- Used in pairs to hang a swinging tube on an M10 pivot bolt in a home gym, both at the leg press and at the overhead press frame.
- Datum: the pivot axis.
- Swinging tube: 50 mm wide and 70 mm deep, with a 2 mm wall. Its corners have a 4 mm radius, so the deep sides are flat over 62 mm. Its end is 83 mm from the pivot.
- Fixed tube: also 50 mm wide, with a 20 mm bush through it that is 51 mm long. The pair must turn freely past both after painting, with about 1 mm of total end play.
- Worst load: at the end of the leg press stroke, a fixed 12 mm bar stops the edges of both cheeks. The contact is about 53 mm from the pivot, with 14 kN on the pair.
- Four in each gym, 80,000 a year.

At 80,000 a year this is a die part: a 6 mm S355 blank, pierced and formed.

Both tubes are 50 mm wide, so a flat cheek welded to one would rub on the other. A 1 mm joggle just past the swinging tube's end sets the pair 52 mm apart. The 51 mm bush then has 1 mm of end play. Before painting, the fixed tube has 1 mm clear on each side with the pair centred, and 0.5 mm where a cheek rests on the bush. Paint of about 0.1 mm on each face still leaves 0.3 mm there.

The cheek laps the tube by 55 mm. It is 60 mm wide on a 70 mm side, which leaves 5 mm along each edge for the weld: 1 mm of flat, then the rounded corner. A 3 mm fillet reaches 2 mm into that corner, where the side has dropped only 0.5 mm.

The stop sets the thickness. Half of 14 kN at 53 mm is about 370 Nm, and 6 x 60 mm of steel takes it at 103 MPa. The pivot hole is 10.5 mm, close on the bolt, with a 30 mm radius round it.

The model, in FreeCAD:

```python
"""Pivot cheek."""

import math

import FreeCAD as App
import Part
from FreeCAD import Vector

HEAVY = 6
PIVOT_HOLE = 10.5
CHEEK_W, CHEEK_LAP, CHEEK_FREE, JOGGLE = 60, 55, 83, (1, 16)


def tongue(width, length, t):
    """A blank that ends in a half round about y = 0, with its square end's corners rounded."""
    right = Vector(width / 2, 0, 0)
    left = Vector(-width / 2, 0, 0)
    sides = Part.makePolygon(
        [left, Vector(-width / 2, -length, 0), Vector(width / 2, -length, 0), right]
    )
    end = Part.Arc(right, Vector(0, width / 2, 0), left).toShape()
    blank = Part.Face(Part.Wire(sides.Edges + [end])).extrude(Vector(0, 0, 2 * t))
    corners = [
        e for e in blank.Edges
        if e.BoundBox.ZLength > t and e.BoundBox.YMax < -length + 0.01
    ]
    return blank.makeFillet(t, corners)


def on_bend(centre, radius, angle):
    """A point of a bend in y and z; the radius is negative where the sheet lies above the centre."""
    y, z = centre
    return Vector(-CHEEK_W, y + radius * math.sin(angle), z - radius * math.cos(angle))


free = CHEEK_FREE
t = HEAVY

step, run = JOGGLE
slope = math.atan2(step, run)
first = (-free - 3 * t * math.tan(slope / 2), 3 * t)
second = (run - free + 2 * t * math.tan(slope / 2), step - 2 * t)

# Bent sheet: the profile is drawn in y and z, and the bends run along x
lower_first = [on_bend(first, 3 * t, a) for a in (0, slope / 2, slope)]
lower_second = [on_bend(second, -2 * t, a) for a in (slope, slope / 2, 0)]
upper_second = [on_bend(second, -3 * t, a) for a in (0, slope / 2, slope)]
upper_first = [on_bend(first, 2 * t, a) for a in (slope, slope / 2, 0)]
lap_bottom = Vector(-CHEEK_W, -free - CHEEK_LAP, 0)
lap_top = Vector(-CHEEK_W, -free - CHEEK_LAP, t)
end_bottom = Vector(-CHEEK_W, CHEEK_W, step)
end_top = Vector(-CHEEK_W, CHEEK_W, step + t)

profile = Part.Wire([
    Part.makeLine(lap_bottom, lower_first[0]),
    Part.Arc(*lower_first).toShape(),
    Part.makeLine(lower_first[-1], lower_second[0]),
    Part.Arc(*lower_second).toShape(),
    Part.makeLine(lower_second[-1], end_bottom),
    Part.makeLine(end_bottom, end_top),
    Part.makeLine(end_top, upper_second[0]),
    Part.Arc(*upper_second).toShape(),
    Part.makeLine(upper_second[-1], upper_first[0]),
    Part.Arc(*upper_first).toShape(),
    Part.makeLine(upper_first[-1], lap_top),
    Part.makeLine(lap_top, lap_bottom),
])
strip = Part.Face(profile).extrude(Vector(2 * CHEEK_W, 0, 0))

plate = strip.common(tongue(CHEEK_W, free + CHEEK_LAP, t))
plate = plate.cut(Part.makeCylinder(PIVOT_HOLE / 2, 2 * t))

result = plate
Part.show(result)
```
